- Stopper for the filling hole of a robot vacuum's 200 ml water tank, opened and shut by the owner with one finger.
- Hole: 14 mm, through a web 2.5 mm thick.
- The web is the floor of a dish 2 mm deep. The dish is 21 mm wide round the hole and narrows to 14 mm at one side, where it ends 23 mm from the hole's centre.
- Nothing may stand above the dish: a roof slides past just over it.
- A small pump draws water from the tank's bottom during cleaning, and no other opening lets air in.
- Tap water, daily use, 200,000 a year.

Air must enter as the pump draws, or the tank goes into vacuum and the flow stops. I put a 1.3 mm vent through the middle. Surface tension holds back about 4 × 0.072 / 0.0013 = 220 Pa there, or 22 mm of water, so a fuller tank can drip if it is turned over.

Silicone seals without a separate ring. The shank is 14.6 mm across, squeezed 0.3 mm a side by the hole, and hollow with a 2.1 mm wall, so it gives way under a finger. It is 4.5 mm long, with the last 1.1 mm tapered to find the hole.

The flange is 19 mm across and 1.8 mm thick, just below the dish's edge. A tab reaches 14 mm from the centre and leaves 9 mm of dish for a fingertip to lift it. The mould is a straight pull, parted at the flange.

The model, in CadQuery:

```python
"""Fill plug."""

from math import acos, cos, sin
import cadquery as cq


def polar(r, angle, at=(0, 0)):
    return at[0] + r * cos(angle), at[1] + r * sin(angle)


def hull(r0, r1, distance):
    """A taut band round a circle at the origin and one at -y."""
    angle = acos((r0 - r1) / distance)
    x0, y0 = polar(r0, angle)
    x1, y1 = polar(r1, angle)
    # The tangent points lie at this angle either side of -y
    return (
        cq.Workplane("XY")
        .moveTo(y0, -x0)
        .threePointArc((0, r0), (-y0, -x0))
        .lineTo(-y1, -distance - x1)
        .threePointArc((0, -distance - r1), (y1, -distance - x1))
        .close()
    )


plate = hull(9.5, 4, 10).extrude(1.8)

collar = (
    cq.Workplane("XZ")
    .polyline([(5.2, 0), (7.3, 0), (7.3, -3.4), (6.5, -4.5), (5.3, -4.5)])
    .close()
    .revolve(360, (0, 0), (0, 1))
)

vent = cq.Workplane("XY").circle(1.3 / 2).extrude(1.8)

result = plate.union(collar).cut(vent)
```
